Three of these carry the sliding bumper of a robotic mower. The bumper hangs on them, moves 12 mm back when it hits something, and springs forward again.

Datum: the bumper's underside at the mount's axis; z up.

- The bumper's plastic floor is 2.5 mm thick. Its slot is 22 mm long, and 10.6 mm wide at two mounts and 12.4 mm at the third.
- Above it stands a chassis tower, its face at z 2.8. The tower has a recess Ø10.04, 2 mm deep, and beyond that a 3.3 mm hole for a 4.2 mm screw.
- The slot's ends stop the bumper against the mount. Let go from full travel, the springs throw it forward with up to 1.4 J, shared by the three.
- Nothing may hang below z -10, the bumper's lower edge.
- Wet grass, grit, no grease.
- 90,000 a year.

Sliding without grease points to acetal, which runs well on the bumper's plastic and takes knocks. At this number it is injection moulded.

A 10 mm neck runs in the slot. It stands 2 mm deep in the tower's recess, so the stop's blow goes into the tower and doesn't bend the screw. The neck is 3.1 mm high between flange and tower, which leaves the 2.5 mm floor 0.6 mm of play when the screw is tight.

The flange is 30 mm across. It bears on both sides of even the widest slot. Its plate is only about 2.5 mm thick, stiffened by a rim round the outside and a ring round the screw head. The head sits inside that ring, and the lowest point is at z -7, 3 mm above the bumper's edge.

The model, in build123d:

```python
"""Bumper mount. z = 0 is the bumper's underside; the neck runs in the bumper's slot and stands in the chassis' tower."""

import math
from build123d import *

WALL = 2.5
MOUNT_SPIGOT = 2  # the mount's neck stands so deep in its tower
MOUNT_NECK = 10


def edges_of(corners, inset=0.0, z=0.0):
    """Lines and corner arcs of an outline at height z, moved in by inset."""
    spots = [Vector(c[0], c[1], z) for c in corners]
    hand = math.copysign(1, sum(a.cross(b).Z for a, b in zip(spots, spots[1:] + spots[:1])))
    bends = []
    for k, spot in enumerate(spots):
        come, go = (spot - spots[k - 1]).normalized(), (spots[(k + 1) % len(spots)] - spot).normalized()
        turn = math.atan2(come.cross(go).Z, come.dot(go))
        left = Vector(-come.Y - go.Y, come.X + go.X).normalized()
        spot += left * (hand * inset / math.cos(turn / 2))
        radius = max(corners[k][2] - inset * math.copysign(1, turn * hand), 0.3) if corners[k][2:] and corners[k][2] else 0
        lead = radius * abs(math.tan(turn / 2))
        bends.append((spot - come * lead, spot + left * math.copysign(radius / math.cos(turn / 2) - radius, turn), spot + go * lead))
    edges = []
    for (start, middle, end), following in zip(bends, bends[1:] + bends[:1]):
        if (end - start).length > 1e-6:
            edges.append(Edge.make_three_point_arc(start, middle, end))
        edges.append(Edge.make_line(end, following[0]))
    return edges


def sketch(corners, z=0.0, inset=0.0, plane=Plane.XY):
    """An outline as a face, z along the plane's normal."""
    return plane * Face(Wire(edges_of(corners, inset, z)))


def section(corners, inset=0.0):
    """A half section in (radius, z), to be revolved about Z."""
    return sketch(corners, 0, inset, Plane.XZ)


top = WALL + 0.3 + MOUNT_SPIGOT
with BuildPart() as mount:
    revolve(section([(2.35, -2.5), (5, -2.5), (5.2, -6), (7, -6), (7.2, -2.8), (10.8, -2.8), (11, -7, 0.8), (14.8, -7, 1.5), (15, -0.3), (MOUNT_NECK / 2, -0.3),
                     (MOUNT_NECK / 2, WALL + 0.3), (MOUNT_NECK / 2 - 0.1, top - 0.4), (MOUNT_NECK / 2 - 0.5, top), (2.35, top)]))

result = mount.part
```
